- Purpose: holds one side of a robot's body covers to its column, so that front and back halves meet at the side.
- Datum: floor level, robot's middle; x outward, y to the rear.
- Column: a 20 mm rail with its outer face at x 100 and its middle at y -50. M4 bolts pass through it at heights 370, 665 and 940.
- Nuts 10 mm across stand on the same face at heights 732 and 882, and must stay free.
- Covers: they clamp from front and back at y = 0, x 122, at heights 385, 630, 708, 790, 860, 925 and 965. The front halves have 10 mm spigots that pass through to the back halves, and need 0.5 mm of freedom every way.
- Room: heights 320 to 985; out to x 137, but only to x 132.5 at heights 506 to 514, where bosses in the covers' seam stand.
- Load: a visitor leaning with 88 N on one fixing.
- Needed: 50 a year.

The rail's face looks sideways and the covers clamp fore and aft, so the strip has to turn a corner. A single bend does it: 3 mm 5052, one leg flat on the rail, the other standing out at y = 0 to x 131.

It runs in one piece from 355 to 978 mm. All seven fixings are then cut in one laser set-up, and the covers line up with each other rather than with seven brackets.

The cover holes are 11 mm for the 10 mm spigots, which gives the 0.5 mm every way for setting the halves flush before tightening. Two 12 mm holes clear the nuts. Three 4.5 mm holes take the bolts.

The rail backs the strip only up to y = -40. From there a fixing lies 40 mm to the rear and 20.5 mm outward, so the worst push, a slanting one, has a lever of 45 mm. It bends the strip with 88 x 45 = 3,960 N mm. Spread over 40 mm of its length, that is 3,960/60 = 66 MPa, well within the 190 MPa or so at which this alloy yields in temper H32.

The part in CadQuery (millimetres):

```python
"""Cover strip."""

import cadquery as cq

CLEAR = {2.5: 2.9, 3: 3.4, 4: 4.5, 5: 5.5, 6: 6.6}  # clearance holes
RAIL = 20
RAIL_X = 90
RAIL_Y = 50
FRAME_X, FRAME_Y = RAIL_X + RAIL / 2, RAIL_Y + RAIL / 2
SHEET = 3  # folded aluminium, bent at a radius of its thickness
STRIP_ENDS = (355, 978)
STRIP_SCREWS = (370, 665, 940)
PILLAR_X = 122
SKIRT_SCREWS, BELT_SCREWS, ABDOMEN_SCREWS, CHEST_SCREWS = (385, 630), (708,), (790, 860), (925, 965)
PILLAR_SPIGOT = (10, 3)
COVER_PLAY = 1
SHELF_Z = (750, 900)
SHELF_SCREW = -18

COVER_SCREWS = SKIRT_SCREWS + BELT_SCREWS + ABDOMEN_SCREWS + CHEST_SCREWS

BEND_X, BEND_Y = FRAME_X + 2 * SHEET, -1.5 * SHEET  # the bend's centre

strip = (
    cq.Workplane("XY", origin=(0, 0, STRIP_ENDS[0]))
    .moveTo(FRAME_X, -FRAME_Y)
    .lineTo(FRAME_X, BEND_Y)
    .tangentArcPoint((BEND_X, SHEET / 2), relative=False)
    .lineTo(PILLAR_X + 9, SHEET / 2)
    .lineTo(PILLAR_X + 9, -SHEET / 2)
    .lineTo(BEND_X, -SHEET / 2)
    .tangentArcPoint((FRAME_X + SHEET, BEND_Y), relative=False)
    .lineTo(FRAME_X + SHEET, -FRAME_Y)
    .close()
    .extrude(STRIP_ENDS[1] - STRIP_ENDS[0])
)

rail_side = cq.Workplane("YZ", origin=(FRAME_X, 0, 0))
screw_holes = (
    rail_side.pushPoints([(-RAIL_Y, z) for z in STRIP_SCREWS])
    .circle(CLEAR[4] / 2)
    .extrude(2 * SHEET, both=True)
)
nut_holes = (  # room for the shelves' nuts
    rail_side.pushPoints([(-RAIL_Y, z + SHELF_SCREW) for z in SHELF_Z])
    .circle(6)
    .extrude(2 * SHEET, both=True)
)
spigot_holes = (
    cq.Workplane("XZ")
    .pushPoints([(PILLAR_X, z) for z in COVER_SCREWS])
    .circle((PILLAR_SPIGOT[0] + COVER_PLAY) / 2)
    .extrude(SHEET, both=True)
)

result = strip.cut(screw_holes).cut(nut_holes).cut(spigot_holes)
```
